The moving run of a small cable chain travels beside a vertical slide plate and has to be tied to it at two heights. This part makes one tie.

- Slide plate: two M4 threads, 14 mm apart vertically. Take the point midway between them as the origin. The plate's edge is 10 mm to the left.
- Chain bracket: two M4 inserts on the origin's level, 30 and 54 mm to the left. They are 6 mm deep.
- The plate's face and the bracket's face lie in one plane, and both are open from the front.
- Load: about 10 N from chain and cables, in any direction, while the slide accelerates.
- 120 a year.

Because both faces lie in one plane, a flat strap does the job and nothing has to be folded. It is laser cut from 3 mm 6061 aluminium, 74 x 26 mm, with 3 mm corner radii.

The outermost chain screw is 54 mm from the screws in the plate. If the whole 10 N pulls forward there, the strap lifts off the plate's edge and bends at those screws, where their two holes leave 17 mm of its height. The section modulus is 17 × 3²/6 = 25.5 mm³ and the stress 10 × 54/25.5 = 21 MPa, far below the 240 MPa or so at which 6061-T6 yields.

The two screws in the plate stand one above the other and keep the strap from turning. The 26 mm height leaves 6 mm from their centres to the edges. The two chain screws are in line along the strap. All four holes are 4.5 mm, which gives M4 screws enough play to take up small errors in the bracket's position.

With 3 mm of strap, an M4 x 8 screw enters the chain's inserts by 5 mm and doesn't reach the bottom.

The part in build123d (millimetres):

```python
"""Chain strap. From the row of holes in the Z plate, leftward across the Z chain."""

import math
from typing import NamedTuple
from build123d import *

CLEAR = {3: 3.4, 4: 4.5, 5: 5.5, 6: 6.6, 8: 9, 10: 11}
TABLE_W = 1400
CARRIAGE = (144, 130)
BUFFER_L = 16
FLAG_V = (19, 49)


class Nut(NamedTuple):
    """A ball screw and its flanged nut to DIN 69051."""
    screw: float
    lead: float
    body: float
    flange: float
    flats: float
    circle: float
    bolt: int
    length: float


class Module(NamedTuple):
    """Places along a module, from its idle end."""
    name: str
    length: float
    motor: float  # the motor's flange
    low: float  # the carriage's middle on the first buffers
    travel: float  # from buffer to buffer
    pose: float
    rail: float
    nut: Nut
    overrun: float  # from a limit sensor's trip to the buffer
    blade: tuple  # the flag's ends, from the carriage's middle
    floor_screws: tuple

    @property
    def high(self):
        return self.low + self.travel

    @property
    def stops(self):
        return self.low - CARRIAGE[1] / 2 - BUFFER_L, self.high + CARRIAGE[1] / 2 + BUFFER_L

    @property
    def middle(self):
        return self.low + self.travel / 2

    @property
    def sensors(self):
        return self.low + self.overrun + self.blade[0], self.high - self.overrun + self.blade[1]


NUT_20 = Nut(20, 10, 36, 58, 44, 47, 6, 57)
X_NUT = NUT_20._replace(lead=20)  # the long X screw turns at half the speed, under its whirling speed
X_MODULE = Module("X", 1387, 1387, 285, 842, 589, 1000, X_NUT, 20, FLAG_V, (95, 395, 695, 945, 1185))
END_PLATE_T = 3
X_END_GAP = 2
BEAM_X = -TABLE_W / 2 + END_PLATE_T
X_START = BEAM_X + X_END_GAP
HEAD_X = X_START + X_MODULE.pose
ADAPTER_W = 150
CABLE_PLATE_T = 5
CABLE_PLATE_X = HEAD_X - ADAPTER_W / 2 - CABLE_PLATE_T
Z_PLATE_ROW = 62
STRAP = (74, 26, 3)
STRAP_SCREWS = 14
STRAP_CHAIN_SCREWS = 24


class Chain(NamedTuple):
    """A drag chain: a fixed run, a half turn of five links and a moving run."""
    pitch: float
    height: float
    width: float
    bars: tuple  # outside and inside the bend
    fixed: int
    moving: int

    @property
    def rise(self):
        return self.pitch / math.sin(math.radians(18))


Z_CHAIN = Chain(31, 30, 46, (30, 20), 3, 17)
Z_CHAIN_AT = (CABLE_PLATE_X - 1 - Z_CHAIN.width / 2, 755, 1565)


def span(size, middle=0):
    return middle - size / 2, middle + size / 2


def holes(spots, d):
    """Round holes in a sketch."""
    with Locations(*spots):
        Circle(d / 2, mode=Mode.SUBTRACT)


long, high, t = STRAP
with BuildPart() as part:
    with BuildSketch():
        with Locations((9 - long / 2, 0)):
            RectangleRounded(long, high, 3)
        holes([(0, y) for y in span(STRAP_SCREWS)] + [(x, 0) for x in span(STRAP_CHAIN_SCREWS, Z_CHAIN_AT[0] - HEAD_X + Z_PLATE_ROW)], CLEAR[4])
    extrude(amount=t)

result = part.part
```
